A screw jack carries the crossbar of a roller rest. Two upright guide rods beside it keep the bar level, and each rod is joined to the bar by a single screw. The joint needs a broader seat than the rod's end gives.

- The rod is hardened and ground to 31.69 mm, with a flat top. It can't be welded or drilled across.
- The crossbar is 41.3 mm wide and lies on the rod's top. An M10 screw through it into the rod clamps with about 25 kN.
- A tube set down off centre puts up to 370 N m on the joint, lengthwise along the bar.
- A guide's flange comes to within 76 mm below the bar.
- The rest stands in spatter and dust. 480 of these are made a year.

At 370 N m the clamping force of 25 kN moves 370 / 25 = 15 mm off the screw's axis. The bare rod's edge is at 15.8 mm, so the bar would be about to tip over it. A ring 44 mm across, flush with the rod's top, moves that edge out to 22 mm, and the bar no longer tips. The far side of the joint still gapes at full load: a round seat stays shut only while the force is within a quarter of its radius, here 5.5 mm, or up to about 140 N m. That works the screw, so it must go in with thread locker.

The rod is too hard to pin, so the collar is pressed on. Its bore is ground to 31.65 mm, 0.04 mm under the rod. Over a length of 22 mm that grips with about 64 MPa and holds some 16 kN at a friction of 0.12. The ring itself is stressed to about 200 MPa, which is why I turn it from C45. It is zinc-plated against rust before the bore is ground: 8 µm of zinc left on the bore's wall would add 0.016 mm to the 0.04 mm, and 40% to the grip and the stress.

The part in CadQuery (millimetres):

```python
"""Rod collar."""

import cadquery as cq

LEAD_IN = 0.5
PLAY = 0.06
PRESS = 0.04
ROD_D, COLLAR_D, COLLAR_L = 31.75, 44, 22

collar = (
    cq.Workplane("XY")
    .circle(COLLAR_D / 2)
    .circle((ROD_D - PLAY - PRESS) / 2)
    .extrude(-COLLAR_L)
    .edges("%CIRCLE")
    .chamfer(LEAD_IN)
)

result = collar
```
